On a robot arm's first axis the motor stands beside the reducer, and this part takes its turn to the reducer's hollow input sleeve, which is 72 mm outside, 54 mm inside and has six M4 threads on a 63 mm circle in its end. Measured from that end, the reducer's still face lies 4 mm below and the housing's roof 13 mm above, in a greased room of 73 mm radius; a fixed 50 mm cable tube runs up the middle. The motor's pinion has 30 teeth of module 1.25 at 20°, its axis is 87.5 mm away, its teeth reach from 3 mm below to 11 mm above the sleeve's end, and it delivers 7.2 N·m at the peak, with this part turning at up to 1,140 rpm; 3,000 a year.

The centre distance settles the teeth: 2 × 87.5 / 1.25 − 30 = 110. The tip circle is 140 mm, 3 mm inside the room's wall all round.

At the pinion's pitch radius of 18.75 mm, 7.2 N·m is a tooth force of 384 N. On a 12 mm face that makes a contact pressure of about 500 MPa. Case-hardened 16MnCr5 carries this with a wide margin against wear. The pinion's teeth overlap the face by 1 mm at each end, so small errors in height don't narrow the contact.

A 72 mm recess, 2 mm deep and ground, centres the gear on the sleeve. Only a 5 mm web lies over the sleeve's end, and the M4 heads sit on it inside a 76 mm recess, below the gear's top face and clear of the roof. The 54 mm bore passes the still tube with 2 mm all round. The blank is turned, drilled and hobbed before hardening.

CAD program (build123d, mm):

```python
"""Centre gear. Its underside is on z = 0, and the sleeve's end on z = 2."""

import math
from collections import namedtuple
from build123d import *

LEAD_IN = 0.5  # chamfer at the mouth of a seat
PITCH = {3: 0.5, 4: 0.7, 5: 0.8, 6: 1, 8: 1.25, 10: 1.5, 12: 1.75, 14: 2, 16: 2}
BACKLASH = 0.08  # off the thickness of a tooth
DRILL_POINT = 0.18  # of its diameter, at 140 degrees
CENTRE = [(0, 0)]
CUT = Mode.SUBTRACT


def point(axis, level, u, v):
    """A point at a level along an axis; u and v are the other two coordinates, in the order x, y, z."""
    return Vector({"X": (level, u, v), "Y": (u, level, v), "Z": (u, v, level)}[axis[-1]])


def heading(way):
    return point(way, -1 if way[0] == "-" else 1, 0, 0)


def seat(way, level, at=(0, 0)):
    """The place on a face that looks along way: z stands out of the face."""
    return Plane(point(way, level, *at), x_dir=point(way, 0, 1, 0), z_dir=heading(way)).location


def around(axis, at=(0, 0)):
    return Axis(point(axis, 0, *at), heading(axis))


def circle_of(pcd, count, start=0, at=(0, 0)):
    turns = [math.radians(start + k * 360 / count) for k in range(count)]
    return [(at[0] + pcd / 2 * math.cos(t), at[1] + pcd / 2 * math.sin(t)) for t in turns]


def corners(points):
    """Each corner with the directions into and out of it, and its radius (a chamfer, if negative)."""
    flat = [Vector(p[0], p[1]) for p in points]
    for k, p in enumerate(points):
        yield flat[k], (flat[k] - flat[k - 1]).normalized(), (flat[(k + 1) % len(flat)] - flat[k]).normalized(), p[2] if len(p) > 2 else 0


def sketch(points, axis="Z", level=0):
    """The face inside corners (u, v, radius), looking along the axis."""
    runs = []
    for p, a, b, r in corners(points):
        half = math.radians(a.get_angle(b)) / 2
        back = r * math.tan(half) if r > 0 else -r
        crown = [p + (b - a).normalized() * r * (1 / math.cos(half) - 1)] if r > 0 else []
        runs.append([point(axis, level, q.X, q.Y) for q in ([p - a * back, *crown, p + b * back] if r else [p])])
    edges = []
    for run, following in zip(runs, runs[1:] + runs[:1]):
        if len(run) > 1:
            edges.append(Edge.make_three_point_arc(*run) if len(run) == 3 else Edge.make_line(*run))
        if (following[0] - run[-1]).length > 1e-6:
            edges.append(Edge.make_line(run[-1], following[0]))
    face = Face(Wire(edges))
    return face if face.normal_at().dot(heading(axis[-1])) > 0 else -face


def discs(d, at=CENTRE, axis="Z", level=0):
    return [Face(Wire.make_circle(d / 2, Plane(seat(axis[-1], level, p)))) for p in at]


def section(profile, axis="Z", at=(0, 0)):
    """Half the section of a round body, from corners (radius, level along the axis, corner radius)."""
    radial = point(axis, 0, 1, 0)
    return Plane(point(axis, 0, *at), x_dir=radial, z_dir=radial.cross(heading(axis[-1]))) * sketch(profile)


def spur_teeth(module, teeth, level=0):
    """Involute teeth of 20 degrees, the first on the x axis."""
    pitch_r, angle = module * teeth / 2, math.radians(20)
    base_r, root_r, tip_r = pitch_r * math.cos(angle), pitch_r - 1.25 * module, pitch_r + module
    start_r = max(base_r, root_r)

    def flank(r, tooth, side):
        roll = math.acos(base_r / max(r, base_r))
        half = (math.pi * module / 2 - BACKLASH) / (2 * pitch_r) + math.tan(angle) - angle - math.tan(roll) + roll
        turn = 2 * math.pi * tooth / teeth + side * half
        return Vector(r * math.cos(turn), r * math.sin(turn), level)

    edges = []
    for k in range(teeth):
        for side in (-1, 1):
            edges.append(Edge.make_three_point_arc(*(flank(r, k, side) for r in (start_r, pitch_r, tip_r))))
            if start_r > root_r:
                edges.append(Edge.make_line(flank(root_r, k, side), flank(start_r, k, side)))
        edges += [Edge.make_line(flank(tip_r, k, -1), flank(tip_r, k, 1)), Edge.make_line(flank(root_r, k, 1), flank(root_r, k + 1, -1))]
    face = Face(Wire.combine(edges)[0])
    return face if face.normal_at().Z > 0 else -face


Pocket = namedtuple("Pocket", "name way top floor outline")
Bore = namedtuple("Bore", "name way top floor d at cored fit", defaults=(CENTRE, 0, False))  # fit: H7, with a lead-in
Spigot = namedtuple("Spigot", "name way top floor d outside at fit", defaults=(CENTRE, True))  # a round left standing
Drill = namedtuple("Drill", "name way top floor d at")
Tap = namedtuple("Tap", "name way top floor d at pitch", defaults=(None,))


def cutters(cut):
    """What a feature takes away."""
    out = -1 if cut.way[0] == "-" else 1
    if isinstance(cut, Pocket):
        return [Solid.extrude(sketch(cut.outline, cut.way, cut.floor), heading(cut.way) * abs(cut.top - cut.floor))]
    r = cut.d / 2
    if isinstance(cut, Spigot):
        nose = [(r - LEAD_IN, cut.top), (r, cut.top - out * LEAD_IN)] if cut.fit else [(r, cut.top)]
        profile = [*nose, (r, cut.floor), (cut.outside / 2, cut.floor), (cut.outside / 2, cut.top)]
        return [Solid.revolve(section(profile, cut.way, p), 360, around(cut.way, p)) for p in cut.at]
    if isinstance(cut, Bore):
        mouth = [(r + LEAD_IN, cut.top), (r, cut.top - out * LEAD_IN)] if cut.fit else [(r, cut.top)]
        profile = [*mouth, (r, cut.floor), (0, cut.floor)]
    elif isinstance(cut, Drill):
        profile = [(r, cut.top), (r, cut.floor), (0, cut.floor - out * DRILL_POINT * cut.d)]
    else:
        pitch = cut.pitch or PITCH[cut.d]
        core, end = cut.d - pitch, cut.floor - out * 2 * pitch
        profile = [(r, cut.top), (r, cut.floor), (core / 2, cut.floor), (core / 2, end), (0, end - out * DRILL_POINT * core)]
    tool = Solid.revolve(section([(0, cut.top), *profile], cut.way), 360, around(cut.way))
    return [Pos(point(cut.way, 0, *p)) * tool for p in cut.at]


def machine(cuts, place=Pos()):
    """Cuts the features from the part being built."""
    if cuts:
        add([place * tool for cut in cuts for tool in cutters(cut)], mode=CUT, clean=False)


SLEEVE_TOP = 73  # the gear's underside, over the reducer's mounting face; the sleeve's end is 2 higher
SLEEVE_TAPS = Tap("gear screws", "+Z", SLEEVE_TOP + 2, SLEEVE_TOP - 8, 4, circle_of(63, 6))
J1_MODULE = 1.25
CENTRE_TEETH = 110
CENTRE_TIP = J1_MODULE * (CENTRE_TEETH + 2) / 2
CENTRE_GEAR = [(27, 2), (36, 2), (36, 0, -LEAD_IN), (CENTRE_TIP, 0), (CENTRE_TIP, 12), (38, 12), (38, 7), (27, 7)]
CENTRE_GEAR_CUTS = [Drill("screw holes", "+Z", 7, 1.5, 4.5, SLEEVE_TAPS.at)]
blank = CENTRE_GEAR
module = J1_MODULE
teeth = CENTRE_TEETH
cuts = CENTRE_GEAR_CUTS
keyway = None

tip = module * (teeth + 2) / 2
low, high = (p[1] for p in blank if p[0] == tip)
with BuildPart() as gear:
    revolve(section([(min(p[0], tip - 2.4 * module), *p[1:]) for p in blank]))
    extrude(spur_teeth(module, teeth, low) - discs(2 * tip - 5.2 * module, level=low)[0], high - low)
    if keyway:
        extrude(sketch(keyway), high, mode=CUT)
    machine(cuts)

result = gear.part
```
